A small safety radar sits in a pocket in a vehicle's skin. This part holds it and lets a fitter set its tilt.

1. The radar is 52 mm wide, weighs 0.2 kg and has an M5 thread in the middle of each side. These two threads form the tilt axis.
2. The axis must lie 44 mm in front of the pocket's floor. The pocket's mouth is 68 mm in front of the floor.
3. Two M5 screws come through the floor from behind, 12 mm above and below the centre. Once the part is in the pocket, nobody can hold a nut.
4. The tilt is set by about 10° either way, then must stay put while the vehicle shakes.
5. Rain and dirt get in. 180 a year.

A U of folded sheet gives both pivots and the clamp in one piece. I use 2 mm DC01, 40 mm wide, with 52 mm between the legs. The radar just fits, so tightening its two side screws presses the legs onto it, and friction holds the angle. No slot or scale is needed for so light a part.

The pivot holes are 5.5 mm, 44 mm from the back. The legs are 58 mm long: that leaves 14 mm beyond the pivots' centres and 10 mm to the pocket's mouth.

The back has two 6.4 mm holes for self-clinching M5 nuts. They are pressed in before assembly, so the screws from behind the floor find a fixed thread.

The inside bends have a 2 mm radius, equal to the sheet's thickness. The blank is laser cut, folded twice and powder coated, with no tool made for it.

CAD program (FreeCAD, mm):

```python
"""Radar fork. The radar tilts between its two legs, and their screws clamp it.
The fork's back lies on the pocket's floor at z = 0; the legs point to -z, toward the pocket's mouth."""

import FreeCAD as App
import Part
from FreeCAD import Vector


def grid(xs, ys):
    return [(x, y) for x in xs for y in ys]


def both(size):
    return -size, size


CLEAR = {3: 3.4, 4: 4.5, 5: 5.5, 6: 6.6, 8: 9, 10: 11, 12: 13.5, 16: 17.5}
SKIN = 2
CLINCH_HOLE = 6.4
POCKET_DEPTH = 70
RADAR = (52, 104, 30)
RADAR_Z = -14
RADAR_FORK = (40, 58)
RADAR_FORK_SCREWS = grid([0], both(12))
RADAR_PIVOT = POCKET_DEPTH - SKIN + RADAR_Z - RADAR[2] / 2 + 5  # from the back of the pocket


def block(half_width, top, radius):
    """A block from the legs' ends up to top, with its two upper edges along y rounded."""
    width, height = RADAR_FORK[0], RADAR_FORK[1] + top
    box = Part.makeBox(2 * half_width, width, height, Vector(-half_width, -width / 2, -RADAR_FORK[1]))
    edges = [e for e in box.Edges
             if abs(e.CenterOfMass.z - top) < 1e-6 and abs(abs(e.CenterOfMass.x) - half_width) < 1e-6]
    return box.makeFillet(radius, edges)


half = RADAR[0] / 2 + SKIN
fork = block(half, 0, 2 * SKIN).cut(block(half - SKIN, -SKIN, SKIN))

# The holes of the self-clinching nuts
for x, y in RADAR_FORK_SCREWS:
    fork = fork.cut(Part.makeCylinder(CLINCH_HOLE / 2, SKIN, Vector(x, y, -SKIN)))

# The radar's clamp screws, through both legs
fork = fork.cut(Part.makeCylinder(CLEAR[5] / 2, 2 * half, Vector(-half, 0, -RADAR_PIVOT), Vector(1, 0, 0)))

result = fork
Part.show(result)
```
